Job: the lower of two rails between which a lead screw turns and along which a carriage slides, in a furniture drive. Measure from the screw's axis, and along it from the rail's root.

The carriage's pads pass 17.2 mm below the axis and 18.2 mm to each side. Inside run its nut, 20 mm across, and a guide 2.6 mm wide that reaches 15.0 mm down. Two fins, 4 mm thick and centred on the axis, leave the nut sideways above this rail. Flat faces of a bush at 0 and a cap at 435.5 mm close the ends; each has screw holes 11.5 mm either side of the axis and 13 mm below it, for 4.8 mm thread-forming screws.

Thrust goes through the screw. If a limit switch fails, the cap pulls on this rail with 1,000 N. Fluffy, dry rooms.

A constant section 435.5 mm long calls for an extrusion: 6063-T6, sawn and anodised so that the pads slide on a hard skin.

The section is a U, 36 mm wide and 14 deep, with its underside 17 mm below the axis, which leaves the pads 0.2 mm. Its 1.8 mm wall puts the inner face at 15.2, just clear of the guide. The legs end 3 mm below the axis, so the fins pass with 1 mm to spare.

The screws need something to bite, so each lower corner holds a 4 mm port with a 1.6 mm wall. A port left round and closed would make the die a hollow one. Each therefore has a 2.2 mm mouth toward the inside, and sawing leaves nothing to drill. The ports stay more than 3 mm away from the nut.

The failed-switch pull is harmless: 1,000 N over some 105 mm² of wall is under 10 MPa.

The part in CadQuery (millimetres):

```python
"""Lower track, drawn upside down: z counts downward from the screw's axis, so the underside lies at z = +17."""

import cadquery as cq

TRACK_FROM, TRACK_TO = 88, 523.5
TRACK_L = TRACK_TO - TRACK_FROM
TRACK_Y, TRACK_Z, TRACK_R = 18, 17, 1.5
SLIT = 6
GROOVE_PITCH, GROOVE_W, GROOVE_DEPTH = 5, 1.5, 0.7
TRACK_WALL = 1.8
PORT_Y, PORT_Z = 11.5, 13
SCREW_PORT_D, SCREW_PORT_MOUTH, SCREW_PORT_WALL = 4, 2.2, 1.6

ceiling, inside = TRACK_Z - TRACK_WALL, TRACK_Y - TRACK_WALL
port_r = SCREW_PORT_D / 2 + SCREW_PORT_WALL

track = (
    cq.Workplane("YZ")
    .polyline([
        (-TRACK_Y, TRACK_Z), (-TRACK_Y, SLIT / 2), (-inside, SLIT / 2), (-inside, ceiling),
        (inside, ceiling), (inside, SLIT / 2), (TRACK_Y, SLIT / 2), (TRACK_Y, TRACK_Z),
    ])
    .close()
    .extrude(TRACK_L)
    .edges("|X and >Z").fillet(TRACK_R)
    .edges("|X and <Z").fillet(0.5)
)

for s in (1, -1):  # screw ports
    port = cq.Workplane("YZ", origin=(0, s * PORT_Y, PORT_Z))
    web = (
        cq.Workplane("YZ")
        .polyline([
            (s * (PORT_Y - port_r), PORT_Z), (s * inside, PORT_Z),
            (s * inside, ceiling), (s * (PORT_Y - port_r), ceiling),
        ])
        .close()
        .extrude(TRACK_L)
    )
    mouth = (
        port.transformed(rotate=(0, 0, -s * 30))
        .center(0, -(port_r + 1) / 2)
        .rect(SCREW_PORT_MOUTH, port_r + 1)
        .extrude(TRACK_L)
    )
    track = (
        track.union(port.circle(port_r).extrude(TRACK_L))
        .union(web)
        .cut(port.circle(SCREW_PORT_D / 2).extrude(TRACK_L))
        .cut(mouth)
    )

grooves = (
    cq.Workplane("YZ", origin=(0, 0, TRACK_Z))
    .rarray(GROOVE_PITCH, 1, 3, 1)
    .rect(GROOVE_W, 2 * GROOVE_DEPTH)
    .extrude(TRACK_L)
    .edges("|X").fillet(0.4)
)

result = track.cut(grooves)
```
